A camera crane's jib is a thin-walled box beam, 90.4 mm high and 40.4 mm wide inside, with walls just under 5 mm. At its tail, two bars cross it from side to side, and something inside has to hold them square and stop the walls from being squeezed in.

Take the pivot pin as zero, with x toward the beam's open end at +16 mm. The pin is 20 mm in diameter and carries 150 N, centred 72 mm beside the beam. The weight bar, 16 mm in diameter, crosses at x -54 and carries 100 N, about 35 mm beside the beam, and 40 N close to the beam's other side. Both bars lie at mid-height and are clamped across the beam by end screws. Each bar ends 0.3 mm short of the face that its screw's washer clamps. The jib tilts up to 35° either way from level. The beam's own holes are 0.2 mm oversize and don't locate them.

Twelve a year; it must slide in from the end.

Both loads hang beside the beam, so they try to tip the bars in its thin walls. I fill the beam's end with a milled block of 6061-T6 that guides each bar over 40 mm of length. About its middle, the pin's 150 N makes roughly 150 × 0.097 = 15 N m, which a bore that long spreads easily.

The block is 90 x 40 mm, 0.2 mm clear on every side, so it slides in. When the end screws are tightened, the walls should close that small gap and then bear on the block. The gaps on the two sides make 0.4 mm, but with bars that end only 0.3 mm short, the washers meet the bars first, and 0.1 mm stays open. A block 0.2 mm wider would leave only 0.1 mm to spare and slide in less easily. So I keep its 40 mm, and ask the designer of the two bars to make each 0.5 mm shorter at the end whose screw clamps the beam. They then end 0.8 mm short, which leaves 0.4 mm to spare.

It is 110 mm long, flush with the beam's end. That leaves 36 mm between the two bores and 32 mm beyond the inner one. The weakest place is the 6 mm between the pin's bore and the open end. On a level jib the load acts downward, not toward it; with the tail 35° down, 150 × sin 35° = 86 N pull that way. With their tipping, 86 × 0.097 = 8.3 N m, they press at most 33 N on each millimetre of the bore's length, which bends the 6 mm at about 14 MPa, far below the alloy's yield of some 275 MPa. The two bars hold the block in place, so it needs no screws.

The part in FreeCAD (millimetres):

```python
"""Tail insert."""

import FreeCAD as App
import Part
from FreeCAD import Vector

AXLE_D = 20
REAR_ARM = 800
WEIGHT_ARM = 746
BEAM_TAIL = 16
INSERT_H = 90
INSERT_W = 40
TAIL_INSERT_L = 110
BAR_SPIGOT = 16
EDGE = -0.5  # the usual lead-in chamfer


def fit_bore(d, depth, place):
    """A fitting bore with a lead-in chamfer."""
    bore = Part.makeCylinder(d / 2, depth, place)
    lead_in = Part.makeCone(d / 2 - EDGE, d / 2, -EDGE, place)
    return bore.fuse(lead_in)


tail_insert = Part.makeBox(
    TAIL_INSERT_L, INSERT_H, INSERT_W,
    Vector(BEAM_TAIL - TAIL_INSERT_L, -INSERT_H / 2, -INSERT_W / 2),
)
tail_insert = tail_insert.cut(fit_bore(AXLE_D, INSERT_W, Vector(0, 0, -INSERT_W / 2)))
tail_insert = tail_insert.cut(fit_bore(BAR_SPIGOT, INSERT_W, Vector(WEIGHT_ARM - REAR_ARM, 0, -INSERT_W / 2)))

result = tail_insert.removeSplitter()
Part.show(result)
```
